- Closes each side of a small aircraft's body and passes the wing's loads into it. 300 a year.
- Datum: y aft from the nose, z up from the chord plane. The rib stands upright, 180 mm from the centre.
- Skins are bonded to its edges. Their inside lies at z +34/−22 at y 655, +50/−28 at y 985 and +23/−13 at y 1235.
- Wing joiner's sleeve: 17 mm diameter at y 985, z 8. It brings 99 N vertically.
- Dowel: 6 mm at y 1170, z 5.
- Connector housing: 68.4 × 20.4 mm, centred at y 1070, z 5.
- Two wing tongues, 12 wide × 7 high, undersides at (655, −13.5) and (1235, −5.5). A hard landing pulls the rear one outward with 135 N, onto a flange behind the rib.
- Cross frames 1.5 mm thick meet it at y 860 and 1200, with 16 mm tabs at z 5.
- Light weight matters; inside it is damp at times.

Everything that enters this rib comes through a flat plane, so a flat plate does the job. I laser-cut it from 1.5 mm birch plywood and varnish it. The outline follows the skins with 0.2 mm left for epoxy, and is about 760 mm long.

The joiner's 99 N bears on 17 × 1.5 = 25.5 mm², or 3.9 MPa, which plywood carries without a thicker plate. Holes have 0.25 mm of play on the diameter for sleeve and dowel, and the tongue openings have 0.25 mm on each side.

Five windows take out weight. They leave a 5 mm rim along each skin. I place them between the fittings, so the wood stays whole round the sleeve, the connector, the dowel, both tongues and the slots for the frames' tabs.

The model, in OpenSCAD:

```openscad
// Body root rib. It is drawn lying flat: the brief's y runs along x here, and its z along y.

$fn = 96;

UPPER = 0;
LOWER = 1;

TE = 1372;
ROOT = 180;  // where the wings come off the body
PLAN = [[0, 0], [40, 62], [150, 110], [300, 131], [450, 151], [550, 168], [650, 214], [800, 325], [1000, 493], [1200, 685], [TE, 858]];  // y, half width
CROWN = [[0, 0], [40, 41], [150, 76], [300, 96], [550, 94], [800, 77], [1100, 47], [TE, 0]];  // y, height on the centre line
KEEL = [[0, 0], [40, 51], [150, 80], [300, 95], [550, 80], [800, 51], [1100, 28], [TE, 0]];  // y, depth on the centre line
WEDGE = [0.18, 0.10];  // slope of the upper and the lower wing surface at the trailing edge
HUMP = 170;  // half width at which the body fades into the wing
CHINE = 7;  // the forebody's halves meet in a crease,
CHINE_END = 640;  // this far short of their widest line
BOND = 0.2;  // epoxy line under the skins
SEAM_BACK = 3;
PLY = 1.5;
PLAY = 0.25;
RIM = 5;
TAIL = TE - 14;
WING_FRAME = 860;
TAIL_FRAME = 1200;
TAB = 16;
JOINER_Y = 985;
JOINER_Z = 8;
SLEEVE_D = 17;
DOWEL_Y = 1170;
PLUG_Y = 1070;
ROOT_Z = 5;
DOWEL_D = 6;
TIES = [[655, -13.5], [1235, -5.5]];
TONGUE = [12, 7];
SEAT = [66, 18];
SEAT_WALL = 1.2;
ROOT_WINDOWS = [[675, 752], [759, 838], [870, 965], [1003, 1026], [1114, 1155]];
STATIONS = 160;  // steps along each edge of the rib

// The bending of a batten at each of its points, by relaxation.
function relax(s, v, bend, rounds) =
    rounds == 0 ? bend :
    relax(s, v, [
        for (k = [0 : len(s) - 1])
            k == 0 || k == len(s) - 1 ? 0 :
            let (a = s[k] - s[k - 1], b = s[k + 1] - s[k])
            (6 * ((v[k + 1] - v[k]) / b - (v[k] - v[k - 1]) / a) - a * bend[k - 1] - b * bend[k + 1]) / (2 * (a + b))
    ], rounds - 1);

// A fair curve through [y, size] rows, round at the nose.
function batten(rows) =
    let (s = [for (r = rows) sqrt(r[0])], v = [for (r = rows) r[1]])
    [s, v, relax(s, v, [for (r = rows) 0], 60)];

// The size of a batten's curve at y.
function size_at(curve, y) =
    let (
        s = curve[0], v = curve[1], bend = curve[2],
        r = sqrt(max(y, 1e-6)),
        k = min(max(len([for (q = s) if (q <= r) q]), 1), len(s) - 1),
        h = s[k] - s[k - 1],
        a = (s[k] - r) / h,
        b = (r - s[k - 1]) / h
    )
    a * v[k - 1] + b * v[k] + ((pow(a, 3) - a) * bend[k - 1] + (pow(b, 3) - b) * bend[k]) * h * h / 6;

plan = batten(PLAN);
ridge = [batten(CROWN), batten(KEEL)];

function half_width(y) = size_at(plan, y);

function wing(x, y, w, side) =
    let (behind_edge = 1.15 * max(w * w - x * x, 0) / (w + norm([x, 80])))
    WEDGE[side] * (TE - y) * sqrt(behind_edge / norm([behind_edge + TE - y, 30]));

// How far the inside of the upper or lower skin lies from the chord plane: a round-nosed wing section with the body's hump on it.
function mould(x, y, side) =
    let (
        w = half_width(y),
        chine = CHINE * pow(sin(180 * min(y / CHINE_END, 1)), 2),
        hump = (size_at(ridge[side], y) + chine - wing(0, y, w, side))
            * sqrt(max(1 - pow(x / w, 2), 0)) * exp(-pow(x / HUMP, 4))
    )
    wing(x, y, w, side) + hump - chine - BOND;

// The same for a surface that lies `out` outside the mould.
function surface_at(x, y, side, out) =
    let (slope = norm([
        mould(x + 0.05, y, side) - mould(x - 0.05, y, side),
        mould(x, y + 0.05, side) - mould(x, y - 0.05, side)
    ]) / 0.1)
    mould(x, y, side) + out * norm([1, slope]);

// The point that lies so far inside the airframe's edge, r * r behind the nose.
function edge(r) = [half_width(r * r), r * r];
function seam_line(r, depth) =
    let (d = edge(r + 0.02) - edge(r - 0.02), along = d / norm(d))
    edge(r) + [-along[1], along[0]] * depth;

// The place between inside and outside where the seam reaches x.
function edge_of(x, depth, inside, outside, rounds = 30) =
    rounds == 0 ? inside :
    let (middle = (inside + outside) / 2)
    seam_line(middle, depth)[0] < x
        ? edge_of(x, depth, middle, outside, rounds - 1)
        : edge_of(x, depth, inside, middle, rounds - 1);

// How far aft a line 3.1 mm inside the airframe's edge lies, at x from the centre; the rib begins 2 mm behind it.
function leading_y(x) =
    let (depth = SEAM_BACK + BOND / 2)
    seam_line(edge_of(x, depth, 0, sqrt(TE)), depth)[1];

// Stations from a to b, closer toward the ends.
function spread(a, b, count) =
    [for (k = [0 : count]) a + (b - a) * (1 - cos(180 * k / count)) / 2];

x = ROOT - PLY / 2;

function height(s, side) =
    min([for (d = [-PLY / 2, PLY / 2]) surface_at(x + d, s, side, -BOND)]);

// The outline that fills the airframe from start to end, less its windows.
module web(start, end, windows) {
    stations = spread(start, end, STATIONS);
    difference() {
        polygon(concat(
            [for (s = stations) [s, -height(s, LOWER)]],
            [for (k = [STATIONS : -1 : 0]) [stations[k], height(stations[k], UPPER)]]
        ));
        for (w = windows)
            offset(r = 4) offset(delta = -4)
                polygon([
                    [w[0], RIM - height(w[0], LOWER)],
                    [w[1], RIM - height(w[1], LOWER)],
                    [w[1], height(w[1], UPPER) - RIM],
                    [w[0], height(w[0], UPPER) - RIM]
                ]);
    }
}

module bore(place, diameter) {
    translate(place) circle(d = diameter);
}

module cutout(places, width, height) {
    for (p = places)
        translate(p) square([width, height], center = true);
}

module root_holes() {
    bore([JOINER_Y, JOINER_Z], SLEEVE_D + PLAY);
    bore([DOWEL_Y, ROOT_Z], DOWEL_D + PLAY);
    cutout([[PLUG_Y, ROOT_Z]], SEAT[0] + 2 * SEAT_WALL + PLAY, SEAT[1] + 2 * SEAT_WALL + PLAY);
    cutout([for (t = TIES) t + [0, TONGUE[1] / 2]], TONGUE[0] + 2 * PLAY, TONGUE[1] + 2 * PLAY);
}

linear_extrude(height = PLY, center = true)
    difference() {
        web(leading_y(ROOT) + 2, TAIL, ROOT_WINDOWS);
        root_holes();
        cutout([[WING_FRAME, ROOT_Z], [TAIL_FRAME, ROOT_Z]], PLY + PLAY, TAB + PLAY);
    }
```
